Two door levers, one on each face of a door 35 to 44.5 mm thick, must turn as one by 52 degrees either way and push a latch follower at least 5 mm; the follower waits 1.1 mm from the axis in a window 13.6 mm high. Depths run inward from the outside face: each lever's core has a bore of 13.1 to 13.8 mm from 7.2 mm inside the door's face to 30 mm beyond it, with keys for a flat 1.2 mm off the axis, and a 5 mm locking rod with a 6.5 mm collar at 2.3 to 7.3 turns on the axis. A pocket at 7.2 to 11.3, free on its lower side, can fix the piece endwise; 200,000 are needed a year, and a forced inside lever may put 20 N m through it.

With a rod on the axis, a solid bar is out. A half-round trough leaves the middle free, and its two edges push the follower whichever way the lever turns.

A radius of 6.5 mm clears the window by 0.3 mm and gives 1.1 + 6.5 sin 41.4° = 5.4 mm of stroke. The wall is 3.04 mm, which leaves 0.2 mm round the collar. At 20 N m the shear is about 20,000 / (0.285 x 13.2 x 3.04²) = 575 MPa for a flat strip 4.3 times as wide as thick, and the curve raises it by some 15% in the hollow, to 660 MPa. So the strip is C45 steel, hardened to 45 HRC, which yields in shear near 0.58 x 1,250 = 725 MPa. It is zinc plated and then baked at once at about 200 °C, since hydrogen from the plating can crack steel this hard.

Bending it to shape in one blow would stretch the skin by 30% (1.52/4.98). It is pressed in two, with an anneal between.

The length is 73 mm, 19 mm past each face of a 35 mm door. On the thickest door 16.7 mm still lies in the inside core. A 1.5 mm ear on one edge sits in the pocket and fixes it endwise, and the inside end is bevelled to find the follower and the keys.

The model, in CadQuery:

```python
"""Spindle."""

import cadquery as cq

DOOR = 35
INSERT_END = -7.2
SPINDLE_R = 6.5
SPINDLE_T = 3.04
SPINDLE_IN = 19
EDGE = 1.2
EAR = 1.5
CAGE_H = 11.2


def half_round(z, height, edge=-EDGE):
    ring = (
        cq.Workplane("XY", origin=(0, 0, z))
        .circle(SPINDLE_R)
        .circle(SPINDLE_R - SPINDLE_T)
        .extrude(height)
    )
    beyond = cq.Workplane("XY", origin=(edge, 0, z)).box(
        2 * SPINDLE_R, 3 * SPINDLE_R, height, centered=(False, True, False)
    )
    return ring.cut(beyond)


spindle = half_round(-SPINDLE_IN, DOOR + 2 * SPINDLE_IN)

# ear, trapped endwise in the pocket, on its lower side
ear_z = 0.1 - INSERT_END
ear_h = CAGE_H + INSERT_END - 0.2
ear_side = cq.Workplane("XY", origin=(0, -SPINDLE_R, ear_z)).box(
    2 * SPINDLE_R, 2 * SPINDLE_R, ear_h, centered=(True, True, False)
)
ear = half_round(ear_z, ear_h, edge=EAR - EDGE).intersect(ear_side)

# lead-in past the follower and the keys
lead_in = (
    cq.Workplane("XZ", origin=(-EDGE, 0, DOOR + SPINDLE_IN))
    .polyline([(0, 0), (-1, 0), (0, -1.5)])
    .close()
    .extrude(SPINDLE_R, both=True)
)

result = spindle.union(ear).cut(lead_in)
```
